- Joins the top of a vacuum capacitor's envelope to its removable screw drive, and holds the guide for the moving sleeve.
- Datum: the top of the flange, z = 0. The flange is 1.5 mm thick with a 22.2 mm hole; under it is a 1 mm housing floor with a 22 mm hole. The collar lines up both.
- Below z = -2.5 there is a bellows with a 24 mm bore.
- The guide is 16.9 mm across and needs 0.05 mm a side to line itself up. Its lip, 19 mm across and 1 mm thick, sits at z = 7.6. A nut lands on the lip, and a spanner must reach it from the side.
- The drive's housing is 25.4 mm across, has an M22 x 1 inside thread 7 mm deep, and seats at z = 2.6.
- A stalled motor pulls on that thread with 600 N.
- The collar goes through the furnace with the envelope, at 820 °C.
- 2,000 needed each year.

It is joined to the envelope in the furnace, so I turn it from OFHC copper and braze it. A 21.96 mm spigot reaches down to z = -4.5 and lines up both: the housing with 0.02 mm a side for the filler, the flange more loosely with 0.12 mm. It stays 1 mm clear of the bellows' bore.

A 25.4 mm shoulder, 2.6 mm high, seats the drive's housing. Above it is an M22 x 1 thread with a 2 mm relief behind it. The relief is 20.6 mm outside and 17 mm inside: even if it took the whole 600 N, 106 mm² would see only 5.7 MPa, which annealed copper carries.

The 17 mm bore gives the guide its 0.05 mm a side and supports it over 12.1 mm. The guide's lip sits in a well only 0.5 mm deep, so half of it stands above the rim and a spanner can reach the nut. Thread and bore are cut in one chucking.

The part in OpenSCAD (millimetres):

```openscad
// Collar.

$fn = 96;

BRAZE_GAP = 0.04;  // on the diameter of a spigot
EDGE = 0.3;  // broken edges and lead-ins
LEAD_IN = 0.6;  // at the start of a thread
RELIEF = 2;  // width of the groove behind a thread
COLLAR_D = 25.4;
COLLAR_H = 2.6;
PORT_D = 22;  // through flange and housing, clear of the bellows' folds
SPIGOT_H = 4.5;
RIM_THREAD = 22;  // M22 x 1 for the screw housing
RIM_H = 5.5;
WELL_D = 19.4;  // the guide's lip stands out of it, so that a spanner reaches the stop nut
WELL_DEPTH = 0.5;
FINE = 1;  // pitch of the threads that fasten
GUIDE_D = 17;

// Diameter of the relief behind a male thread.
function root(d, pitch) = d - 1.4 * pitch;

top = COLLAR_H + RIM_H;
spigot_r = (PORT_D - BRAZE_GAP) / 2;
relief_r = root(RIM_THREAD, FINE) / 2;

rotate_extrude()
    polygon([
        // spigot
        [GUIDE_D / 2, -SPIGOT_H],
        [spigot_r - EDGE, -SPIGOT_H],
        [spigot_r, -SPIGOT_H + EDGE],
        [spigot_r, 0],
        // collar
        [COLLAR_D / 2, 0],
        [COLLAR_D / 2, COLLAR_H],
        // relief and thread
        [relief_r, COLLAR_H],
        [relief_r, COLLAR_H + RELIEF],
        [RIM_THREAD / 2, COLLAR_H + RELIEF],
        [RIM_THREAD / 2, top - LEAD_IN],
        [RIM_THREAD / 2 - LEAD_IN, top],
        // well
        [WELL_D / 2, top],
        [WELL_D / 2, top - WELL_DEPTH],
        [GUIDE_D / 2, top - WELL_DEPTH],
    ]);
```
